- Lines the hollow middle of a robot joint: it keeps loose wires off the spinning motor shaft, and carries the output's angle sensor ring to the far end.
- Datum: its end in the output flange, z toward the cover.
- Flange: 18.96 mm bore, z 0 to 6.5, which must drive it without play.
- Reducer: 29 mm bore, z 7.5 to 60.
- Motor shaft: 21.02 mm bore, z 65.5 to 94, turning at 3,000 rpm.
- Ball bearing in that shaft: 15 × 21 × 4 mm, z 86 to 90.
- Sensor carrier: 15.02 mm bore, z 90.5 to 103, clocked by an M2.5 cone-point screw at z 100.
- Circuit board: underside at z 106.6, 21 mm hole. The wires must be covered up to it.
- Clear way for wires: 10 mm or more.
- 120 a year.

The motor shaft's 21.02 mm bore sets the outside. At 19 mm the tube clears it by 1 mm all round. The same diameter presses into the flange with 0.04 mm of interference. Even if the tube took all of that, the stress would be 69,000 × 0.04 / 19 = 145 MPa, well below the yield of 6061-T6.

At z 86 the outside steps down to 14.99 mm. This shoulder stops the bearing, and the journal runs on through the sensor carrier. The inside follows: 16 mm for most of the length, narrowing to 12 mm just before the step, so the wall stays about 1.5 mm. A short cone joins the two bores, and chamfered mouths spare the insulation.

A small countersunk hole at z 100 takes the screw's cone, so the carrier can't creep round. The tube ends at the board's underside, 106.6 mm long.

Press seat and journal must run true to each other, so it is turned all over from thick tube.

The model, in build123d:

```python
"""Large cable tube. Here z = 0 is the middle of the joint, 73 mm from the tube's end in the flange: the tube runs from z -73 to 33.6."""

import math
from dataclasses import dataclass
from functools import cache
from build123d import *

@dataclass(frozen=True)
class Joint:
    """A joint module. z runs along its axis toward the cover, x along its branch."""
    size: str
    r: float  # barrel and branch
    blend: float  # radius between the two
    face: float  # the branch's face
    out: float  # the output flange's face
    top: float  # the cover's seam
    cap: float  # the cover's top
    stripe: tuple  # lower and upper edge of the slanting band at the back, the side and the branch
    flange: float  # thickness of a bolted flange
    band: float  # width of the seam band
    bolt: tuple  # flange bolts
    bolt_r: float
    neck_r: float  # inside the bolt heads
    pilot_r: float
    recess: float  # depth of the branch's recess
    window: tuple  # cable way from the branch: width, upper edge, floor
    gear_r: float  # strain wave unit
    gear_z: tuple  # its output face, its ring's two faces, its input shaft's end
    gear_screw: tuple
    gear_screw_r: float
    relief: tuple  # holes between these screws: circle, diameter, depth
    branch_relief: tuple  # the same in the branch's face
    dish: float  # depth of the output flange's hollow
    output_r: float
    output_screw: tuple
    output_screw_r: float
    input_r: tuple  # bore and outside of its input shaft
    stator_r: tuple  # frameless motor
    stack_z: tuple
    overhang: float  # end windings
    amps: float  # the winding's lasting current
    rotor_r: float  # the rotor's bore
    tube_r: float  # cable tube
    deck: float  # seat of the bearing plate
    mouth_r: float  # bore under the cover
    post_r: float  # circle of the boards' standoffs
    flat: float  # where plate and boards are cut back for the cables
    reach: float  # of the cable bridge
    cover_angles: tuple

    @property
    def shoulder(self):
        return self.out + self.flange + BAND_GAP + self.band

    @property
    def end(self):
        return self.shoulder - BAND_SEAT

    @property
    def lip_r(self):
        return self.stator_r[1] - 1.4

    @property
    def board_r(self):
        return self.mouth_r - 0.5

    @property
    def cover_screw_r(self):
        return self.mouth_r + 3.2


LARGE = Joint("Large", r=59, blend=8, face=68.5, out=-78.5, top=71, cap=78.5, stripe=((1, 39, 62.5), (22, 46.5, 66)),
              flange=7.5, band=7, bolt=(5, 20), bolt_r=52, neck_r=46, pilot_r=42, recess=9, window=(36, 36, 35),
              gear_r=55, gear_z=(-68, -62, -30, -13), gear_screw=(4, 40), gear_screw_r=51, relief=(49.5, 10, 22), branch_relief=(50.5, 11, 29),
              dish=6, output_r=45, output_screw=(4, 16), output_screw_r=36.5, input_r=(14.5, 19),
              stator_r=(31.5, 42.5), stack_z=(-20.5, -7.5), overhang=5.5, amps=10, rotor_r=25.5, tube_r=9.5,
              deck=4, mouth_r=51, post_r=46.5, flat=43, reach=43, cover_angles=(45, 135, 225, 315))
PILOT = 2.5
BAND_GAP = 0.3
BAND_SEAT = 2
PLATE_T = 5
TUBE_BEARING = (15, 21, 4)
TUBE_BEARING_Z, TUBE_MOUTH = 9, 12
CARRIER_SCREW_Z = 23
DIMPLE = (1.5, 2.4)
STANDOFF, BOARD_T, SPACER = 17, 1.6, 6
ENCODER_Z = PLATE_T + STANDOFF
DRIVER_Z = ENCODER_Z + BOARD_T + SPACER


def half_section(*corners):
    """A face to revolve about z, through corners (r, z); a third number chamfers the corner, or rounds it if negative."""
    points, rounds = [], []
    for k, (r, z, *edge) in enumerate(corners):
        here = Vector(r, 0, z)
        if edge and edge[0] > 0:
            for other in (corners[k - 1], corners[(k + 1) % len(corners)]):
                points.append(here + (Vector(other[0], 0, other[1]) - here).normalized() * edge[0])
        else:
            points.append(here)
            rounds += [(here, -e) for e in edge]
    face = Face(Wire.make_polygon(points))
    for here, radius in rounds:
        face = face.fillet_2d(radius, [face.vertices().sort_by_distance(here)[0]])
    return face


def tube_shoulder(j):
    return j.deck + TUBE_BEARING_Z


DIMPLE_PLACE = Pos(TUBE_BEARING[0] / 2, 0, CARRIER_SCREW_Z) * Rot(0, 90, 0)


@cache
def make_cable_tube(j):
    """Pressed into the output flange. Its tail slides into a ball bearing in the motor shaft, and on into the encoder carrier."""
    low, shoulder, end = j.out - PILOT + j.dish + 2, tube_shoulder(j), j.deck + DRIVER_Z
    bore, mouth, journal = j.tube_r - 1.5, TUBE_MOUTH / 2, TUBE_BEARING[0] / 2 - 0.005
    with BuildPart() as tube:
        revolve(half_section((bore, low, 0.3), (j.tube_r, low, 0.4), (j.tube_r, shoulder - 1), (journal + 0.9, shoulder), (journal, shoulder),
                             (journal, end, 0.5), (mouth, end, 0.6), (mouth, shoulder - 4 + (bore - mouth) * math.tan(math.radians(20))),
                             (bore, shoulder - 4)), Axis.Z)
        with Locations(Pos(0, 0, j.deck) * DIMPLE_PLACE):
            CounterSinkHole(DIMPLE[0] / 2, DIMPLE[1] / 2, 3, 90)
    return tube.part


result = make_cable_tube(LARGE)
```
